A small multicopter's passenger sits on a cushion, 270 mm wide and 168 long, which must be carried from two frame rails. Datum: midway between the rails at their mid-height, 41 mm behind the cushion's middle; y forward.

- The rails are 30 mm high and 320 mm apart in the clear. Allow about 1 mm a side for packing, since welding shifts them.
- Each rail takes M5 screws at y = -83 and 102, and the lap belt's M8 bolt at y = 17.
- Two upright M5 screws hold the back rest's foot, at x = +-30, y = -78.
- The back posts' welds start at y = -108 on the rails. A cross tube limits the length at y = -138.
- Nothing may hang more than 35 mm below the datum, or it strikes the ground in a landing.
- Seat load: 700 N at rest, 3.5 kN in a hard landing.
- One a year.

A tray hung between the rails puts the passenger low and needs only a laser blank and four bends. It is 318 mm wide, which leaves 1 mm a side for packing, and 270 mm long.

The landing load decides the section. Spread over the cushion, 3.5 kN gives 3,500 x (318 / 4 - 270 / 8) = 160 N m. A flat 3 mm floor would see about 395 MPa, and 5052-H32 yields near 190. Lips 24 mm high along the front and rear edges would bring it down to about 160 MPa if the load sat midway between them. But the cushion's middle is 41 mm forward, and the lips are 267 mm apart, so the front half takes 1 / 2 + 41 / 267 = 65% of the moment, or 105 N m, and a 24 mm lip there would see about 210 MPa, about 10% over yield. The front lip is therefore 30 mm high, which brings it to about 135 MPa. The rear half takes the other 55 N m, and its 24 mm lip sees about 110 MPa.

The sides stand 40 mm high, up to the rails' top, and take the rail screws and belt bolts. They stop 8 mm short of the back posts' welds. Holes for the rail screws are 6 mm, to allow for the frame's scatter. Sides and lips stop at least 4 mm short of each other's bends, so the brake can fold them all.

The part in FreeCAD (millimetres):

```python
"""Seat pan. A tray that hangs between the lower rails; its origin is the middle of its underside."""

import math
import FreeCAD as App
import Part
from FreeCAD import Vector

X = Vector(1, 0, 0)
Y = Vector(0, 1, 0)
SIDES = (1, -1)  # right, left
TUBE = 30
HALF = TUBE / 2
LOW_Z = 72
RAIL_X = 175
POST_Y = 480
RAIL_END = POST_Y - HALF
THICK = 3
THICK_R = 4
CORNER_GAP, CORNER_R = 4, 2  # a flange stops short of its neighbour's bend; every corner of a blank is rounded
CLEAR = {3: 3.4, 4: 4.5, 5: 5.5, 8: 9}  # clearance holes
FRAME_HOLE = 6  # for M5 into the welded frame, with room for its scatter
PAN_X = RAIL_X - HALF
PAN_SHIM = 1  # chosen from 0.5, 1 and 1.5 to suit the rails as welded
PAN_HALF = PAN_X - PAN_SHIM
PAN_REAR, PAN_FRONT, PAN_Z, PAN_SIDE, PAN_LIP = -492, -222, 47, 40, 24
PAN_FRONT_LIP = 30  # higher than the rear lip, because the passenger sits nearer to it
PAN_Y, PAN_L = (PAN_REAR + PAN_FRONT) / 2, PAN_FRONT - PAN_REAR
PAN_SCREWS_Y, BELT_Y = (-440, -255), -340
BACK_Y = -405
BACK_FOOT_SCREW = (30, 30)  # across, and behind the heel


def folded(origin, across, half, lips, thickness, radius):
    """Section of a sheet with both ends bent up, standing on its underside."""

    def at(u, v):
        return origin + across * u + Vector(0, 0, v)

    def line(a, b):
        return Part.LineSegment(at(*a), at(*b)).toShape()

    def arc(a, b, c):
        return Part.Arc(at(*a), at(*b), at(*c)).toShape()

    outer = radius + thickness
    inside = half - thickness
    flat = half - outer  # the bends are centred at +-flat, outer
    ko, ki = outer * math.sqrt(0.5), radius * math.sqrt(0.5)
    low, high = lips
    edges = [
        line((-half, low), (-half, outer)),
        arc((-half, outer), (-flat - ko, outer - ko), (-flat, 0)),
        line((-flat, 0), (flat, 0)),
        arc((flat, 0), (flat + ko, outer - ko), (half, outer)),
        line((half, outer), (half, high)),
        line((half, high), (inside, high)),
        line((inside, high), (inside, outer)),
        arc((inside, outer), (flat + ki, outer - ki), (flat, thickness)),
        line((flat, thickness), (-flat, thickness)),
        arc((-flat, thickness), (-flat - ki, outer - ki), (-inside, outer)),
        line((-inside, outer), (-inside, low)),
        line((-inside, low), (-half, low)),
    ]
    return Part.Face(Part.Wire(edges))


def blank_corners(part, thickness):
    """The edges that run through a bent sheet at the corners of its blank."""
    return [e for e in part.Edges if isinstance(e.Curve, Part.Line) and math.isclose(e.Length, thickness, abs_tol=1e-4)]


PAN_FLAT = (2 * (PAN_HALF - THICK - THICK_R - CORNER_GAP), PAN_L - 2 * (THICK + THICK_R + CORNER_GAP))
PAN_SIDE_SPAN = (-RAIL_END + 8 - PAN_Y, PAN_FLAT[1] / 2)  # the sides stop short of the back posts' welds
PAN_SIDE_HOLES = [*((y - PAN_Y, FRAME_HOLE) for y in PAN_SCREWS_Y), (BELT_Y - PAN_Y, CLEAR[8])]
BACK_FEET = [(s * BACK_FOOT_SCREW[0], BACK_Y - BACK_FOOT_SCREW[1]) for s in SIDES]

sides = folded(Y * PAN_SIDE_SPAN[0], X, PAN_HALF, (PAN_SIDE, PAN_SIDE), THICK, THICK_R)
sides = sides.extrude(Y * (PAN_SIDE_SPAN[1] - PAN_SIDE_SPAN[0]))
ends = folded(X * (-PAN_FLAT[0] / 2), Y, PAN_L / 2, (PAN_LIP, PAN_FRONT_LIP), THICK, THICK_R)
ends = ends.extrude(X * PAN_FLAT[0])
pan = sides.fuse(ends).removeSplitter()
pan = pan.makeFillet(CORNER_R, blank_corners(pan, THICK))

holes = [Part.makeCylinder(d / 2, 2 * PAN_X, Vector(-PAN_X, along, LOW_Z - PAN_Z), X) for along, d in PAN_SIDE_HOLES]
holes += [Part.makeCylinder(CLEAR[5] / 2, THICK + 2, Vector(across, along - PAN_Y, -1)) for across, along in BACK_FEET]
pan = pan.cut(holes)

result = pan
Part.show(result)
```
